- Housing on the front of a robot gripper. It covers the air actuator and carries a projecting rod.
- Datum: centre of the gripper's front face, 296 x 110 mm.
- Fastened through a 12 mm deck plate behind that face, which has four 6.6 mm holes on 264 x 64 mm.
- The actuator stands 98 mm out from the datum, 176 mm long and 62 mm wide; its hoses and leads need some room beside it.
- Rod: on the centre line, starting 200 mm out, with a collar of 56 mm and an M20 stud 28 mm long, undercut over the 5 mm next to the collar. With its fittings it weighs under 1 kg, its centre about 200 mm further out.
- Its mass counts against the robot's payload.
- Steel bars knock against it.
- 400 each year.

The part is mostly an empty box that must be light, so it is a cored sand casting in A356 with most walls 4 to 5 mm thick.

A skirt covers the whole front face of the gripper. From there the shape steps in to a box 232 x 86 mm, which leaves at least 6 mm on each side of the actuator for hoses and leads. Over the last 54 mm it slopes in to a nose about 72 mm high, just enough to seat the rod's collar.

Thin walls can't hold threads, so there are bosses inside. Four of 18 mm take M6 screws from behind, 13 mm deep. One of 40 mm at the nose is 26 mm long and tapped M20 right through, so it holds 21 mm of the stud's thread. The rod's weight bends that joint by only about 2 N m at rest.

Each of the four small bosses runs into the end wall of the skirt at its full width of 18 mm, with no gap. If they were round, the sand core between each of them and that wall would be only 2 mm thick and about 20 mm deep, so it would break off in the mould.

Only the two end faces are milled; they set the rod square.

CAD program (CadQuery, mm):

```python
"""Gripper block. x points out of the gripper, and the brief's datum lies at x = 54; z runs along the 296 mm."""

import cadquery as cq

STOCK = 3  # on the machined rear face; the nose has 2
PITCH = {6: 1}

BODY_W = 110
BODY_H = 296
BODY_FRONT = 54
BLOCK_SKIRT, BLOCK_W = 82, 84
BLOCK_FRONT = 254
BLOCK_SCREWS = (64, 264)
ROD_BOSS = 26
JAW_WALL = 4


def outline(a, b, r, x):
    """A rectangle with rounded corners, at x."""
    return cq.Sketch().rect(a, b).vertices().fillet(r).reset().moved(cq.Location((0, 0, x)))


def drafted(a, b, r, levels):
    """A prism with draft: the outline at each (level, inset), joined by straight flanks."""
    sections = [outline(a - 2 * d, b - 2 * d, r, level) for level, d in levels]
    return cq.Workplane("YZ").placeSketch(*sections).loft(ruled=True)


def block_sections(wall):
    rows = [
        (BLOCK_SKIRT - 10, 116, BLOCK_W / 2 + 1),
        (200 - wall / 2, 113.5, BLOCK_W / 2 - 1.3),
        (BLOCK_FRONT + 2 - 2.4 * wall, 33 + 2 * wall, BLOCK_W / 2 - 2.3),
    ]
    return [outline(2 * (half - wall), 2 * (high - wall), 4, x) for x, high, half in rows]


def block_casting():
    skirt = drafted(
        BODY_W, BODY_H, 5,
        [(BODY_FRONT - STOCK, 0), (BLOCK_SKIRT - 9, 0.5), (BLOCK_SKIRT - 3, 3), (BLOCK_SKIRT, 9)],
    )
    return skirt.union(cq.Workplane("YZ").placeSketch(*block_sections(0)).loft(ruled=True))


def block_core():
    core = drafted(
        BODY_W, BODY_H, 4,
        [(BODY_FRONT - 28, 6), (BODY_FRONT - STOCK, 5), (BLOCK_SKIRT - 10, 5.5), (BLOCK_SKIRT - 5, 10)],
    )
    core = core.union(cq.Workplane("YZ").placeSketch(*block_sections(JAW_WALL)).loft(ruled=True))
    # The screw bosses run into the end walls, as the sand between would be too thin
    bosses = (
        cq.Workplane("YZ", origin=(BODY_FRONT - STOCK, 0, 0))
        .rarray(BLOCK_SCREWS[0], BLOCK_SCREWS[1] + 2 * 9, 2, 2)
        .slot2D(36, 18, 90)
        .extrude(30)
    )
    rod_boss = (
        cq.Workplane("XZ", origin=(BLOCK_FRONT, 0, 0))
        .polyline([(0, 0), (0, 20), (-ROD_BOSS, 16), (-ROD_BOSS, 0)])
        .close()
        .revolve(360, (0, 0), (1, 0))
    )
    return core.cut(bosses).cut(rod_boss)


rear = cq.Workplane("YZ", origin=(BODY_FRONT, 0, 0))
nose = cq.Workplane("YZ", origin=(BLOCK_FRONT, 0, 0))

# Takes off the stock at both ends
machined = rear.rect(2 * BODY_W, 2 * BODY_H).extrude(BLOCK_FRONT - BODY_FRONT)
part = block_casting().cut(block_core()).intersect(machined)

# Threads at their major diameter; a blind one has three more pitches of tap drill below it
threads = rear.rarray(*BLOCK_SCREWS, 2, 2).circle(6 / 2).extrude(13)
drills = rear.rarray(*BLOCK_SCREWS, 2, 2).circle((6 - PITCH[6]) / 2).extrude(13 + 3 * PITCH[6])
rod_thread = nose.circle(20 / 2).extrude(-(ROD_BOSS + 1))

result = part.cut(threads).cut(drills).cut(rod_thread)
```
